We need a panel that closes the cable entry at the back of a robot's base and holds its three supply sockets.

The entry is a 200 × 110 mm opening with 15 mm corners, in a flat machined iron face of 270 × 183 mm. The wall round it is 12 mm thick and can be tapped. Take the opening's centre as datum. The sockets sit on its level centre line: an M50 power socket at +50 mm, an M32 signal socket at −15 mm and an M32 customer socket at −68 mm. Each has a collar 12 mm larger than its thread in front and a lock nut 6 mm larger across flats behind. The power socket brings the motors 3 × 400 V, and the iron base is earthed.

Crews push and pull the plugs by hand, often roughly, and the panel must come off with its sockets attached. Dry, dusty halls. 1,200 a year.

A flat panel with round holes is a laser job, and changing a socket later means changing only the cutting file. I choose 4 mm mild steel, painted: stiff enough for hand forces on the plugs, and thin enough for the lock nuts. Paint all over would part the panel from the earthed base, and a loose 400 V core could then make it live. So I have only the front and the edges painted, with the back masked: the bare back lies on the bare iron, and the lock nuts bear on it. In dry halls a wipe of oil keeps it from rusting.

The plate is 260 × 172 mm with 10 mm corners. It stays 5 mm inside the machined face and overlaps the opening by about 30 mm all round. That land takes six M6 screws, at −112, 0 and +112 mm across and 66.5 mm above and below the centre, clear of opening and nuts.

The three holes are 50.5, 32.5 and 32.5 mm. With only the threads' own size, 0.06 mm of paint on their edges would make them about 0.1 mm too small for the sockets; the added 0.5 mm leaves nearly 0.4 mm of play. At the given spacing the holes leave 23.5 and 20.5 mm of steel between them, and the sockets' collars keep 12 and 9 mm apart. With the six screws out, the panel and its sockets come away together.

CAD program (build123d, mm):

```python
"""Connector plate, in the robot base's frame: X forward, Y to the robot's left, Z up.

The opening's centre, the brief's datum, is at (-610, 0, 113.5). The panel's outside faces -X, so +Y is on the left as seen from outside.
"""

import math
from typing import NamedTuple
from build123d import *

X, Y, Z, ORIGIN = Vector(1, 0, 0), Vector(0, 1, 0), Vector(0, 0, 1), Vector(0, 0, 0)
BASE_HEIGHT = 1600
POSE = (54.5, 33.5, 28.5, 0, 28, 54.5)
METRIC = {3: (0.5, 3.4, 5.5, 2.5), 4: (0.7, 4.5, 7, 3), 5: (0.8, 5.5, 8.5, 4), 6: (1, 6.6, 10, 5), 8: (1.25, 9, 13, 6), 10: (1.5, 11, 16, 8),
          12: (1.75, 13.5, 18, 10), 16: (2, 17.5, 24, 14), 20: (2.5, 22, 30, 17), 24: (3, 30, 36, 19)}


def spot(axis, level, u, v):
    """The point (u, v) of the plane across an axis: (y, z) across X, (x, z) across Y, (x, y) across Z."""
    return Vector(level, u, v) if abs(axis.X) > 0.9 else Vector(u, level, v) if abs(axis.Y) > 0.9 else Vector(u, v, level)


def four(u, v, radius=None, centre=(0, 0)):
    """The corners of a rectangle, with their radius if it has one."""
    return [(centre[0] + a * u, centre[1] + b * v) + ((radius,) if radius else ()) for a, b in ((1, 1), (-1, 1), (-1, -1), (1, -1))]


def on(axis, level, points):
    return [spot(axis, level, *p[:2]) for p in points]


def point(frame, p):
    return (frame * Pos(Vector(p))).position


def heading(frame, way):
    return point(frame, Vector(way).normalized()) - frame.position


def standing(at, way, across=None):
    return Plane(origin=at, x_dir=across, z_dir=way).location


class Holes(NamedTuple):
    """Holes from their mouths along a way. kind: drill, ream, or tap (d is then the thread, depth its length)."""

    points: list
    way: Vector
    d: float
    depth: float
    kind: str = "drill"
    fine: float = 0

    @property
    def pitch(self):
        return self.fine or METRIC[self.d][0]

    @property
    def drilled(self):
        if self.kind == "tap":
            return round(self.d - self.pitch + 0.01, 1), math.ceil(self.depth + 2 * self.pitch)
        return round(self.d - (0.2 if self.d <= 13 else 0.5) * (self.kind == "ream"), 1), self.depth

    def at(self, frame):
        return self._replace(points=[point(frame, p) for p in self.points], way=heading(frame, self.way))

    def solids(self):
        d, depth = self.drilled
        thread = [(self.d / 2, 0), (self.d / 2, self.depth), (d / 2, self.depth)][: {"drill": 1, "ream": 2, "tap": 3}[self.kind]]
        tool = turned([(0, 0), *thread, (d / 2, depth), (0, depth + 0.3 * d)])
        return [standing(p, self.way) * tool for p in self.points]

    def threads(self):
        return [{"male": False, "d": self.d, "pitch": self.pitch, "from": list(p), "to": list(p + self.way * self.depth)} for p in self.points]


class Bolting(NamedTuple):
    """Screws whose heads bear at the points, through a grip, into the next piece."""

    m: int
    length: int
    points: list
    way: Vector
    grip: float

    at = Holes.at

    @property
    def clear(self):
        return Holes(self.points, self.way, METRIC[self.m][1], self.grip)

    @property
    def tapped(self):
        return self.through(math.ceil(self.length - self.grip + 2 * METRIC[self.m][0]))

    def through(self, depth):
        return Holes([p + self.way * self.grip for p in self.points], self.way, self.m, depth, "tap")


def arcs(corners, inset=0):
    """The corners (u, v, radius) of an outline, moved in by inset: the start, middle, end and signed radius of each one's arc."""
    points = [Vector(c[0], c[1]) for c in corners]
    sense = math.copysign(1, sum(a.cross(b).Z for a, b in zip(points, points[1:] + points[:1])))
    found = []
    for k, (p, corner) in enumerate(zip(points, corners)):
        a, b = (p - points[k - 1]).normalized(), (points[(k + 1) % len(points)] - p).normalized()
        turn = math.atan2(a.cross(b).Z, a.dot(b))
        side = math.copysign(1, turn)
        p = p + Z.cross(a + b) * (sense * inset / (1 + a.dot(b)))
        r = max(corner[2] - inset * side * sense, 1) if len(corner) > 2 else 0
        reach = r * math.tan(abs(turn) / 2)
        centre = p - a * reach + Z.cross(a) * (r * side)
        found.append((p - a * reach, centre + (p - centre).normalized() * r if r else p, p + b * reach, r * side))
    return found


def outline(corners, axis=Z, level=0, inset=0):
    """The sketch of an outline with rounded corners, across an axis."""
    bends = [[spot(axis, level, p.X, p.Y) for p in arc[:3]] for arc in arcs(corners, inset)]
    edges = []
    for before, (start, middle, end) in zip(bends[-1:] + bends, bends):
        edges += [Edge.make_line(before[2], start)] if (start - before[2]).length > 1e-6 else []
        edges += [Edge.make_three_point_arc(start, middle, end)] if (end - start).length > 1e-6 else []
    return Face(Wire(edges))


def turned(profile, at=ORIGIN, way=Z):
    """A profile (radius, height, corner radius) revolved about a way."""
    with BuildPart() as body:
        revolve(outline(profile, Y), Axis.Z)
    return standing(at, way) * body.part


def rod(d, start, end, at=ORIGIN, way=Z):
    return turned([(0, start), (d / 2, start), (d / 2, end), (0, end)], at, way)


def cut(*features):
    """Takes solids and holes out of the piece that is being built."""
    for drilled in (False, True):
        tools = [tool for feature in features if isinstance(feature, Holes) == drilled for tool in feature.solids()]
        if tools:
            add(tools, mode=Mode.SUBTRACT)


PEDESTAL = 900
FLOOR_PLATE = 1100
FLOOR_THICK = 20
DUCT, DUCT_LENGTH, DUCT_Y, DUCT_START = (30, 100, 2), 1200, -382, 200  # it ends high enough for the cables to turn out along the floor
TAIL_END = -610
TAIL_PLATE, TAIL_PLATE_THICK = four(130, 86, 10, (0, 113.5)), 4
TAIL_SCREWS = Bolting(6, 12, on(X, TAIL_END - TAIL_PLATE_THICK, [(y, z) for y in (-112, 0, 112) for z in (47, 180)]), X, TAIL_PLATE_THICK)
SOCKETS = {"Power socket": (50, 113.5, 50), "Signal socket": (-15, 113.5, 32), "Customer socket": (-68, 113.5, 32)}  # y, z, thread
SOCKET_PLAY = 0.5  # the panel's holes are wider than the threads, since paint narrows them
SOCKET_ENDS = (22, 70)
JUNCTION_BOX = four(78, 87, 6)
JUNCTION_AT = (-513, 135, 108)
RECESS_FLOOR = 132
POWER_TRUNK = 22
BOARD_AT = (206, 582)
BOARD_THICK = 1.6
STANDOFF = 10
BOARD_PLUGS = {"bus": (42, -46), "resolvers": (0, -58), "battery": (42, 28)}
BATTERY_AT = (110, 572)
BLOCK = four(15, 55, 3, (193, 472))


def plate_of(corners, axis, start, end, *features):
    with BuildPart() as plate:
        extrude(outline(corners, axis, start), end - start, dir=axis)
        cut(*features)
    return plate.part


def make_connector_plate():
    """Its back, at TAIL_END, stays free of paint, and earths the panel on the base."""
    return plate_of(TAIL_PLATE, X, TAIL_END - TAIL_PLATE_THICK, TAIL_END, TAIL_SCREWS.clear, *(rod(d + SOCKET_PLAY, TAIL_END - 5, TAIL_END, Vector(0, y, z), X) for y, z, d in SOCKETS.values()))


BOARD_ON, BATTERY_ON = (standing(spot(Y, RECESS_FLOOR, *at), Y, across) for at, across in ((BOARD_AT, -Z), (BATTERY_AT, -X)))
BASE = Pos(0, 0, BASE_HEIGHT) * Rot(0, 0, 180)
FRAME = BASE * Rot(0, 0, POSE[0])
FLOOR = Location()
cables = []


def via(body, frame, *stops):
    """Points of a cable's route in a link's frame, each with its direction if that is given."""
    return [(body, point(frame, stop[:3]), heading(frame, stop[3]) if stop[3:] else None) for stop in stops]


def faired(route):
    """A route with a direction at every point."""
    chords = [ORIGIN, *((b[1] - a[1]).normalized() for a, b in zip(route, route[1:])), ORIGIN]
    return [(body, p, way or (chords[k] + chords[k + 1]).normalized()) for k, (body, p, way) in enumerate(route)]


def cable(d, finish, route):
    cables.append({"d": d, "finish": finish, "through": [[body, list(p), list(way)] for body, p, way in faired(route)]})


SOCKET_FRONT = TAIL_END - TAIL_PLATE_THICK - SOCKET_ENDS[1]
BOX_SIDE = JUNCTION_AT[0] - JUNCTION_BOX[0][0], JUNCTION_AT[1] + 24
FLOOR_CABLES = [(16, "#1c3478", (*BOX_SIDE, 120)), (POWER_TRUNK, "black", (SOCKET_FRONT, *SOCKETS["Power socket"][:2])), (16, "#1c3478", (SOCKET_FRONT, *SOCKETS["Signal socket"][:2]))]
for k, (d, colour, (x, y, z)) in enumerate(FLOOR_CABLES):
    duct = (PEDESTAL + DUCT[0]) / 2, DUCT_Y + 30 * (k - 1)
    cable(d, colour + " rubber", via("base", BASE, (x, y, z, -X))
          + via("base", FLOOR, (85 - x, -y - 50, 1615, -Z), (620 + 20 * k, -y - 170, 1510 - 25 * k), (550, duct[1] + 30, 1495 - 10 * k), (*duct, DUCT_START + DUCT_LENGTH, -Z), (*duct, DUCT_START - 50, -Z),
                (FLOOR_PLATE / 2 + 40, duct[1], FLOOR_THICK + d / 2, X)))
for name, d, y, z in (("bus", 5, 190, 516), ("resolvers", 8, 214, 498)):
    cable(d, "grey rubber", via("frame", FRAME, (BLOCK[0][0], y, z, X)) + via("frame", FRAME * BOARD_ON, (*BOARD_PLUGS[name], STANDOFF + BOARD_THICK, -Z)))

result = make_connector_plate()
```
